This is the outer half of a toy robot's right arm, with a fixed bend at the elbow. Distances are outward from the body's middle plane, and down or forward from the shoulder axis. The inner half meets it on a leaning seam, 51.2 mm out at 10.6 down and 55.8 out at 37.9 down. It brings two 2 mm screws, one at 10.6 down, the other at 37.9 down and 2.1 forward. The second passes a 4.6 mm eye in the fist's tang, whose outer face lies 58.4 mm out. Round each screw the inner half has a tube that takes this half's boss 0.8 mm deep; its seat lies 49.6 mm out at the upper screw and 51.7 at the lower. The fist's round cuff, 20 mm across, is centred 55.5 out, 45 down and 8.5 forward, and points down and 42° forward. A 20 mm cap with a 4.4 mm peg on the shoulder axis covers the shoulder. A child turns the arm all round by the fist, against 50 mN m. 100,000 a year.

The screws come from the inner side so that none shows on the outside, which makes this half the one with the threads. ABS holds tapping screws and takes knocks. Injection moulding gives the sculpted shape at 1.5 mm of wall, with draft on both sides of the leaning seam.

Two 4.2 mm bosses with 1.6 mm pilots carry the screws. The lower one stands about 4 mm past the seam and goes through the tang's eye with 0.2 mm all round at its tip and, as its draft thickens it, 0.13 mm at the tang's outer face. A thicker collar, 6.5 mm across, ends 58.5 mm out and backs up the tang. One screw so closes the arm and holds the fist.

The forearm is cut off square to the cuff, so the fist also bears on its rim.

At the shoulder a flat facet, tilted 22°, seats the cap. Its hole starts at 4.3 mm and widens outward along the shoulder axis, inside a 6.8 mm boss, which gives the peg a long cemented joint.

The model, in build123d:

```python
"""Right arm outer, drawn as the left one and mirrored at the end.
x runs from the body's middle plane, y backward and z upward; the shoulder axis lies at y = 0, z = 163."""

import math
from bisect import bisect
from functools import cache
from itertools import accumulate
from build123d import *

WALL = 1.5
DRAFT = 1.0  # shells
CORE_DRAFT = 0.6  # ribs, bosses and bores
COVE = WALL / 2
SHOULDER_Z = 163
ARM_SEAM = (47, 177, -0.17)  # x, z and lean of the joint between the halves
UPPER_ARM_ROWS = [(136, -6, 11, 45.6, 64.6, 0.6, 0.6), (142, -6.2, 11.8, 44.6, 65, 0.62, 0.6), (147, -6.8, 12, 44, 65.2, 0.7, 0.6),
                  (151, -9.4, 12.6, 43.6, 65.8, 0.82, 0.62), (156, -12.8, 13.8, 43.2, 66.6, 0.92, 0.68), (162, -14.3, 14.6, 42.8, 66.3, 0.95, 0.72),
                  (168, -13.4, 13.8, 42.6, 64, 0.95, 0.72), (172.6, -10.3, 10.6, 42.6, 59.2, 0.92, 0.68), (175.4, -6, 6.2, 43, 53.8, 0.85, 0.6),
                  (176.6, -2.4, 2.4, 44, 50, 0.8, 0.6)]
FOREARM_ROWS = [(106, -29, -7, 48, 64, 0.56, 0.56), (115, -21.8, 0.2, 47.3, 64.2, 0.56, 0.56), (122, -15.8, 5.6, 46.7, 64.6, 0.56, 0.56),
                (128, -10.6, 9.2, 45.8, 65.3, 0.56, 0.56), (134.5, -7.2, 11.6, 44.7, 66, 0.58, 0.58), (141, -7.1, 12.7, 43.8, 66.3, 0.62, 0.6)]
WRIST, WRIST_BEND = (55.5, -8.5, 118), 42
CAP_SEAT, CAP_TILT, CAP_R = (61.2, 0, 162.6), 22, 10
SMALL = (2, 1.6, 2.3, 4.1, 6.5, 4.2)
SPIGOT = 0.8  # a boss enters its tube so far, and locates the shells
WRIST_SCREW, SHOULDER_SCREW = 9.5, (0, 152.4)  # distance behind the cuff; place
CAP_PEG_D = 4.4


def polar(r, degrees, about=(0, 0)):
    return about[0] + r * math.cos(math.radians(degrees)), about[1] + r * math.sin(math.radians(degrees))


TANG_SCREW = polar(WRIST_SCREW, 90 - WRIST_BEND, WRIST[1:])


def tan(degrees):
    return math.tan(math.radians(degrees))


def spot(pull, across, along, z):
    return Vector(along, across, z) if pull == "x" else Vector(across, along, z)


def outline(corners, grow, place):
    """A wire through corners (u, v, radius), moved outward by grow; place turns (u, v) into a point. Arcs shrink until they fit."""
    points, n = [Vector(*c[:2]) for c in corners], len(corners)
    sides = [points[k] - points[k - 1] for k in range(n)]
    hand = math.copysign(1, sum(points[k - 1].cross(points[k]).Z for k in range(n)))
    turns = [math.atan2(sides[k].cross(sides[(k + 1) % n]).Z, sides[k].dot(sides[(k + 1) % n])) for k in range(n)]
    radii = [c[2] if c[2:] else 0 for c in corners]
    room = [0.97 * sides[k].length / (1e-9 + sum(radii[i] * math.tan(abs(turns[i]) / 2) for i in (k - 1, k))) for k in range(n)]
    trios = []
    for k, turn in enumerate(turns):
        a, b = sides[k].normalized(), sides[(k + 1) % n].normalized()
        tip = points[k] + Vector(a.Y + b.Y, -a.X - b.X) * (hand * grow / (1 + a.dot(b)))
        r = radii[k] and max(radii[k] * min(1, room[k], room[(k + 1) % n]) + grow * math.copysign(1, turn * hand), 0.2)
        back = r * math.tan(abs(turn) / 2)
        trios.append([place(p.X, p.Y) for p in (tip - a * back, tip + (b - a).normalized() * r * (1 / math.cos(turn / 2) - 1), tip + b * back)])
    return Wire([e for k in range(n) for e in (Edge.make_line(trios[k - 1][2], trios[k][0]), *([Edge.make_three_point_arc(*trios[k])] if radii[k] else []))])


def prism(corners, pull, start, end, grow=0, draft=CORE_DRAFT, edge=0):
    """An outline drawn from start to end, narrowing by its draft (widening, if that is negative); edge rounds the far face."""
    place = lambda w: (lambda u, v: Vector(u, v, w)) if pull == "z" else (lambda u, v: spot(pull, u, w, v))
    solid = Solid.make_loft([outline(corners, grow, place(start)), outline(corners, grow - abs(end - start) * tan(draft), place(end))], ruled=True)
    far = solid.faces().sort_by({"x": Axis.X, "y": Axis.Y, "z": Axis.Z}[pull])[-1 if end > start else 0]
    return solid.fillet(edge, far.edges()) if edge > 0.3 else solid


def turned(pull, at, steps):
    """A round body on the axis through at, from steps (place on the axis, radius)."""
    point = lambda w, r: Vector(at[0] + r * 0.6, at[1] + r * 0.8, w) if pull == "z" else spot(pull, at[0] + r * 0.6, w, at[1] + r * 0.8)
    rim = [point(steps[0][0], 0), *(point(*s) for s in steps), point(steps[-1][0], 0)]
    return Solid.revolve(Face(Wire.make_polygon(rim)), 360, Axis(point(0, 0), point(1, 0) - point(0, 0)))


def post(pull, at, start, end, d, draft=CORE_DRAFT):
    """A boss or a core pin, d across at start and growing by its draft toward end."""
    return turned(pull, at, [(start, d / 2), (end, d / 2 + abs(end - start) * tan(draft))])


def block(x, y, z):
    return Solid.make_box(abs(x[1] - x[0]), abs(y[1] - y[0]), abs(z[1] - z[0]), Plane((min(x), min(y), min(z))))


def creases(shape, way, x=(0, 300), y=(-300, 300), z=(0, 300)):
    """The sharp outside (way 1) or inside (way -1) edges whose middles lie within these bounds; x counts to both sides."""
    sides = {}
    for face in shape.faces():
        for edge in face.edges():
            middle = edge @ 0.5
            if all(low <= v <= high for v, (low, high) in zip((abs(middle.X), middle.Y, middle.Z), (x, y, z))):
                sides.setdefault(edge, []).append(face.normal_at(middle))
    return [edge for edge, normals in sides.items() if way * normals[0].cross(normals[-1]).dot(edge % 0.5) > math.sin(math.radians(25))]


def ridges(room, **bounds):
    """The sharp edges of a room, which are the inside corners of the piece round it."""
    return creases(room.part, 1, **bounds)


def seam_at(seam, z):
    return seam[0] + (z - seam[1]) * seam[2]


def beside(pull, side, seam=(0, 0, 0)):
    """All that lies on one side of a seam."""
    wire = Wire.make_polygon([spot(pull, u, seam_at(seam, z), z) for u, z in ((-150, -50), (150, -50), (150, 320), (-150, 320))])
    return Solid.extrude(Face(wire), spot(pull, 0, 200 * side, 0))


def eased(rows, count):
    """Rows at even steps along curves that pass through the given ones and never overshoot them."""
    steps = [math.hypot(b[0] - a[0], max(abs(v - u) for u, v in zip(a[1:5], b[1:5]))) for a, b in zip(rows, rows[1:])]
    rates = [[(v - u) / h for u, v in zip(a, b)] for a, b, h in zip(rows, rows[1:], steps)]
    slopes = [rates[0], *([2 * p * q / (p + q) if p * q > 0 else 0 for p, q in zip(a, b)] for a, b in zip(rates, rates[1:])), rates[-1]]
    run, out = [0, *accumulate(steps)], []
    for i in range(count):
        k = min(bisect(run, s := run[-1] * i / (count - 1)), len(steps)) - 1
        t, h = (s - run[k]) / steps[k], steps[k]
        out.append([(1 + 2 * t) * (1 - t) ** 2 * a + t * (1 - t) ** 2 * h * p + t * t * (3 - 2 * t) * b + t * t * (t - 1) * h * q
                    for a, b, p, q in zip(rows[k], rows[k + 1], slopes[k], slopes[k + 1])])
    return out


def inset(rows, wall, side, count):
    """The rows of the face that lies one wall inside (outside, if wall is negative)."""
    fine, even, way = eased(rows, 600) + eased(rows, count), eased(rows, count), math.copysign(1, wall)
    low, high = rows[0][0], rows[-1][0]
    for row in even if wall else ():
        row[0] += wall * (low + high - 2 * row[0]) / (high - low)
        near = [(f, math.sqrt(max(wall ** 2 - (f[0] - row[0]) ** 2, 0))) for f in fine if abs(f[0] - row[0]) <= abs(wall) + 1e-6]
        for i, out in ((1, -way), (3, way), (4, side * way)):
            row[i] = out * min(out * f[i] - reach for f, reach in near)
    return even


def hull(rows, wall=0, pull="x", side=1, seam=(0, 0, 0), edge=0, count=20):
    """One half of a sculpted body, standing on its seam with draft all round; with wall, the room inside it.
    Its sections are two flowing quarters (fullness 0.55 is an ellipse, 1 nearly square), or a crowned box with that edge radius.
    With count 0 the rows are joined by straight lines."""
    if count:
        rows = inset(rows, wall, side, count)
    else:
        rows = [(r[0] + way * wall, r[1] + wall, r[2], r[3] - wall, r[4] - side * wall, *r[5:]) for r, way in zip(rows, (1, 1, -1, -1))]
    wires, low, high = [], rows[0][0], rows[-1][0]
    for z, u0, crest, u1, top, *full in rows:
        base, tilt = seam_at(seam, z), tan(DRAFT) * (low + high - 2 * z) / (high - low)
        h, lean = abs(top - base), tan(DRAFT * 1.3)
        curve = lambda *poles: Edge.make_bezier(*(spot(pull, u, base + side * w, z + tilt * w) for u, w in poles))
        if edge:
            r = min(max(edge - wall, 0.6), (u1 - u0) / 4)
            drop = (u1 - u0 - 2 * r) * 0.03
            a, b, c = u0 + lean * (h - drop), u1 - lean * (h - drop), h - drop
            edges = [curve((u0, 0), (a - lean * r, c - r)), curve((a - lean * r, c - r), (a, c - 0.12 * r), (a + r, c)),
                     curve((a + r, c), ((a + b) / 2, h + drop), (b - r, c)),
                     curve((b - r, c), (b, c - 0.12 * r), (b + lean * r, c - r)), curve((b + lean * r, c - r), (u1, 0))]
        else:
            edges = [curve((u0, 0), (u0 + lean * h * full[0], h * full[0]), (crest + (u0 - crest) * full[0] * 0.98, h), (crest, h)),
                     curve((crest, h), (crest + (u1 - crest) * full[1] * 0.98, h), (u1 - lean * h * full[1], h * full[1]), (u1, 0))]
        wires.append(Wire([*edges, Edge.make_line(spot(pull, u1, base, z), spot(pull, u0, base, z))]))
    on_seam = lambda f: abs(f.center().dot(spot(pull, 0, 1, 0)) - seam_at(seam, f.center().Z)) < 1e-3
    faces = Solid.make_loft(wires, ruled=not count).faces()
    return Solid(Shell([Face(f.outer_wire()) if on_seam(f) else f for f in faces]))


def pilot(pull, at, start, end, size):
    """The hole that a tapping screw cuts its thread in, with a lead-in."""
    way = math.copysign(1, end - start)
    return turned(pull, at, [(start - way * 0.1, size[0] / 2 + 0.1), (start + way * 0.4, size[1] / 2 + 0.04), (end, size[1] / 2 + 0.04 - abs(end - start) * tan(CORE_DRAFT))])


def wrist_plane():
    """Origin in the middle of the left cuff's face, z toward the knuckles, x outward."""
    return Plane(WRIST, (1, 0, 0), (0, -math.sin(math.radians(WRIST_BEND)), -math.cos(math.radians(WRIST_BEND))))


def cap_plane():
    """The facet of the left shoulder that carries its cap."""
    return Plane(CAP_SEAT, (0, 1, 0), (1, 0, tan(CAP_TILT)))


@cache
def arm_skin(side, wall=0):
    """The outer (side 1) or inner (side -1) half of the left arm."""
    rows = lambda table: [(z, y0, (y0 + y1) / 2, y1, outer if side > 0 else inner, *[full[side > 0]] * 2) for z, y0, y1, inner, outer, *full in table]
    with BuildPart() as skin:
        add(hull(rows(UPPER_ARM_ROWS), wall, side=side, seam=ARM_SEAM, count=18))
        add(hull(rows(FOREARM_ROWS), wall, side=side, seam=ARM_SEAM, count=10))
        if side > 0:
            add(cap_plane() * block((-20, 20), (-16, 20), (-wall, 12)), mode=Mode.SUBTRACT)
    return skin.part


TANG_X = 3
ARM_SCREWS = [(TANG_SCREW, WRIST[0] - TANG_X - SPIGOT, 62), (SHOULDER_SCREW, seam_at(ARM_SEAM, SHOULDER_SCREW[1]) - 1.6, 62)]  # place, joint, end of the pilot


def wrist_cut(crest=(0, -0.1), fall=0.4):
    """The forearm ends against the cuff, with draft to both sides."""
    x, z = crest
    return wrist_plane() * prism([(x - 20, z - fall), crest, (x + 20, z - fall), (20, 30), (-20, 30)], "y", -25, 25, draft=0)


@cache
def make_left_arm_outer():
    axis = (0, SHOULDER_Z)
    with BuildPart() as room:
        add(arm_skin(1, WALL))
        add(post("x", axis, 53, 66, CAP_PEG_D + 2.4), mode=Mode.SUBTRACT)
        fillet(ridges(room, x=(WRIST[0], 70), z=(SHOULDER_Z - CAP_R, SHOULDER_Z + CAP_R)), COVE)  # behind the cap
    with BuildPart() as shell:
        add(arm_skin(1))
        add(room.part, mode=Mode.SUBTRACT)
        add(wrist_cut(), mode=Mode.SUBTRACT)
        add(post("x", TANG_SCREW, WRIST[0] + TANG_X, 70, SMALL[4]) & arm_skin(1, WALL / 2))
        for at, joint, end in ARM_SCREWS:
            add(post("x", at, joint, 70, SMALL[5]) & (arm_skin(1, WALL / 2) + beside("x", -1, (ARM_SEAM[0] + 2, *ARM_SEAM[1:]))))
            add(pilot("x", at, joint, end, SMALL), mode=Mode.SUBTRACT)
        add(post("x", axis, 52, 66, CAP_PEG_D - 0.1), mode=Mode.SUBTRACT)
    return shell.part


make = make_left_arm_outer

with BuildPart() as piece:
    add(mirror(make(), Plane.YZ, mode=Mode.PRIVATE))

result = piece.part
```
